- Shaft of a servo motor. Positions are from the mounting face: minus is ahead, plus behind.
- Customer's hub: 16 j6 out to −40, keyless, M5 thread with centre. A separate stop ring, bored 16.04 mm, sits from −16.8 to −2.8.
- Optional seal lip for 17 mm, from −2.8 to +4.2.
- Front bearing, bore 17, from 7 to 19, put on from the front and kept by a DIN 471 17 × 1 circlip.
- Rotor core and two end rings, bore 20, from 30.1 to 86.9, pressed on from the rear.
- Rear bearing, bore 15 and 11 wide, from 99.5.
- Encoder: 1:3 cone, 9 mm at its mouth at 113, with an M4 centre screw.
- 400 N radial at −20; 7.91 N m; 5,000 rpm.
- 5,000 a year.

Parts come on from both ends, so the diameters fall away from one 22 mm shoulder between the front bearing and the rotor. Behind the 20.03 mm press seat the shaft drops to 19.5 mm, and the core slides freely until it reaches its seat.

I turn it from heat-treated 42CrMo4 bar and grind all the journals in one holding, which keeps bearings, rotor and hub seat on one axis. Run-outs 1.3 mm wide and 0.25 mm deep let the wheel reach the shoulders.

The rear bearing takes 400 × 33 / 92 = 143 N. That bends the run-out under the front bearing's rear edge, 16.5 mm across, with 12.5 N m, or 28 MPa. The circlip groove, 16.2 mm across, sees 26 MPa. Both are low for this steel, even with the notch effect counted in.

The seal land is 16.95 mm, so the 17 mm bearing passes over it. Its front step also backs up the stop ring. The M5 hole is threaded to 12.5 mm deep. Its mouth is that of a DIN 332 D M5 centre, 8.1 mm across, with a 5.3 mm relief down to 4 mm, so 8.5 mm of thread is left. The cone is 1.4 mm wide all round, and the relief keeps the grinding centre off the thread. A mouth of 6 mm would leave a cone only 0.5 mm wide round the thread, which is too little to grind on.

The part in build123d (millimetres):

```python
"""Shaft."""

import math
from build123d import *

LEAD_IN = 0.5
PITCH = {2.5: 0.45, 3: 0.5, 4: 0.7, 5: 0.8}
PILOT_H = 2.8
FRONT_BEARING, REAR_BEARING = (17, 40, 12, 24.4), (15, 35, 11, 21.4)  # 6203 and 6202, sealed, C3
FRONT_BEARING_AT = 7  # close behind the seal seat, which keeps the shaft load's overhang short
SHAFT_CLIP_T, SHAFT_CLIP_SLOT, SHAFT_CLIP_GROOVE = 1, 1.1, 16.2  # DIN 471 17 x 1
SHAFT_CLIP_AT = FRONT_BEARING_AT - SHAFT_CLIP_T - 0.05
REAR_BEARING_AT = 99.5
STACK_AT = 33
SHEET_T = 0.5
SHEETS = 102
STACK_L = SHEETS * SHEET_T
SHAFT_D, SHAFT_L, SHAFT_THREAD, SHAFT_CENTRE_D = 16, 40, 12.5, 8.1  # IEC 60072 16 j6 x 40, mouth of the centre DIN 332 D M5
SHAFT_RELIEF_D, SHAFT_RELIEF_DEPTH = 5.3, 4  # between the centre's cone and the thread; its depth is from the shaft's end
SEAL_LAND_D, SEAL_LAND_END = 16.95, 6.5
SHAFT_SHOULDER_D, CORE_SEAT_D, SHAFT_BACK_D, SHAFT_END = 22, 20, 19.5, 113
SEAT_OVER, PRESS = 0.01, 0.03  # m5 under the bearings; interference of the pressed rings
RUN_OUT_W, RUN_OUT_DEPTH = 1.3, 0.25  # run-outs for the grinding wheel
CONE_D, CONE_L, CONE_TAPER, CONE_THREAD = 9, 7, 1 / 3, 9  # encoder seat
MAGNET_L = 50.8
MAGNET_AT = STACK_AT + (STACK_L - MAGNET_L) / 2
BALANCE_T = 3
ON_FACE = (Align.CENTER, Align.CENTER, Align.MIN)


def slope(degrees):
    return math.tan(math.radians(degrees))


def outline(corners, plane=Plane.XY):
    """A flat face through corners (u, v) or (u, v, radius)."""
    clockwise = sum(a[0] * b[1] - a[1] * b[0] for a, b in zip(corners, [*corners[1:], corners[0]])) < 0
    with BuildSketch(plane) as flat:
        with BuildLine():
            Polyline([corner[:2] for corner in corners[::-1 if clockwise else 1]], close=True)
        make_face()
        for u, v, *radius in corners:
            if radius:
                fillet(flat.vertices().sort_by_distance((u, v, 0))[0], radius[0])
    return flat.sketch


def profile(corners):
    """Half a section (radius, z), to revolve about z."""
    return outline(corners, Plane.XZ)


def tapped_hole(size, depth):
    """A blind thread at its major diameter, with the tap drill's run-out and point; it goes in toward -z."""
    core, drilled = (size - PITCH[size]) / 2, depth + 2 * PITCH[size]
    with BuildPart() as hole:
        revolve(profile([(0, 0), (size / 2, 0), (size / 2, -depth), (core, -depth), (core, -drilled), (0, -drilled - core * slope(20))]), Axis.Z)
    return hole.part


SHOULDER_FROM, SHOULDER_TO = FRONT_BEARING_AT + FRONT_BEARING[2], MAGNET_AT - BALANCE_T
CORE_SEAT_END = MAGNET_AT + MAGNET_L + BALANCE_T + 1
JOURNALS = [(SHAFT_D, -SHAFT_L, -PILOT_H), (SEAL_LAND_D, -PILOT_H, SEAL_LAND_END), (FRONT_BEARING[0] + SEAT_OVER, SEAL_LAND_END, SHOULDER_FROM),
            (CORE_SEAT_D + PRESS, SHOULDER_TO, CORE_SEAT_END), (REAR_BEARING[0] + SEAT_OVER, REAR_BEARING_AT, SHAFT_END)]
RUN_OUTS = [(SHAFT_D - 2 * RUN_OUT_DEPTH, -PILOT_H - RUN_OUT_W), (FRONT_BEARING[0] - 2 * RUN_OUT_DEPTH, SHOULDER_FROM - RUN_OUT_W),
            (CORE_SEAT_D - 2 * RUN_OUT_DEPTH, SHOULDER_TO), (REAR_BEARING[0] - 2 * RUN_OUT_DEPTH, REAR_BEARING_AT)]
CONE_END_D = CONE_D - CONE_L * CONE_TAPER


def shaft_contours(stock=0):
    """The outside from each end toward the shoulder in the middle, with so much left on the ground lengths."""
    end, land, front, core, rear = (d / 2 + stock for d, _, _ in JOURNALS)
    top, back = SHAFT_SHOULDER_D / 2, SHAFT_BACK_D / 2
    drive = [(SHAFT_D / 2 - 0.8, -SHAFT_L), (end, 0.8 + stock - SHAFT_L), (end, -PILOT_H - 0.5), (SEAL_LAND_D / 2 - 0.2, -PILOT_H),
             (land, 0.5 - PILOT_H + 2.5 * stock), (land, SEAL_LAND_END - 0.3), (front, SEAL_LAND_END), (front, SHOULDER_FROM),
             (top - 0.3, SHOULDER_FROM), (top, SHOULDER_FROM + 0.3)]
    tail = [(REAR_BEARING[0] / 2 - LEAD_IN, SHAFT_END), (rear, SHAFT_END - LEAD_IN - stock), (rear, REAR_BEARING_AT), (back - 0.3, REAR_BEARING_AT),
            (back, REAR_BEARING_AT - 0.3), (back, CORE_SEAT_END + 1.5), (core, CORE_SEAT_END - 3 * stock), (core, SHOULDER_TO), (top, SHOULDER_TO)]
    return drive, tail


drive, tail = shaft_contours()
with BuildPart() as shaft:
    revolve(profile([(0, -SHAFT_L), *drive, *reversed(tail), (0, SHAFT_END)]), Axis.Z)
    for d, z in RUN_OUTS:
        revolve(profile([(d / 2, z), (SHAFT_SHOULDER_D, z), (SHAFT_SHOULDER_D, z + RUN_OUT_W), (d / 2, z + RUN_OUT_W)]), Axis.Z, mode=Mode.SUBTRACT)
    with BuildSketch(Plane.XY.offset(SHAFT_CLIP_AT)):
        Circle(SHAFT_SHOULDER_D / 2)
        Circle(SHAFT_CLIP_GROOVE / 2, mode=Mode.SUBTRACT)
    extrude(amount=SHAFT_CLIP_SLOT, mode=Mode.SUBTRACT)
    with Locations(Location((0, 0, -SHAFT_L), (180, 0, 0))):
        add(tapped_hole(5, SHAFT_THREAD), mode=Mode.SUBTRACT)
    with Locations((0, 0, -SHAFT_L)):
        Cone(SHAFT_CENTRE_D / 2, 0, SHAFT_CENTRE_D / 2 / slope(30), align=ON_FACE, mode=Mode.SUBTRACT)
        Cylinder(SHAFT_RELIEF_D / 2, SHAFT_RELIEF_DEPTH, align=ON_FACE, mode=Mode.SUBTRACT)
    with Locations((0, 0, SHAFT_END - CONE_L)):  # seat and thread for the encoder
        Cone(CONE_END_D / 2, CONE_D / 2, CONE_L, align=ON_FACE, mode=Mode.SUBTRACT)
        add(tapped_hole(4, CONE_THREAD), mode=Mode.SUBTRACT)

result = shaft.part
```
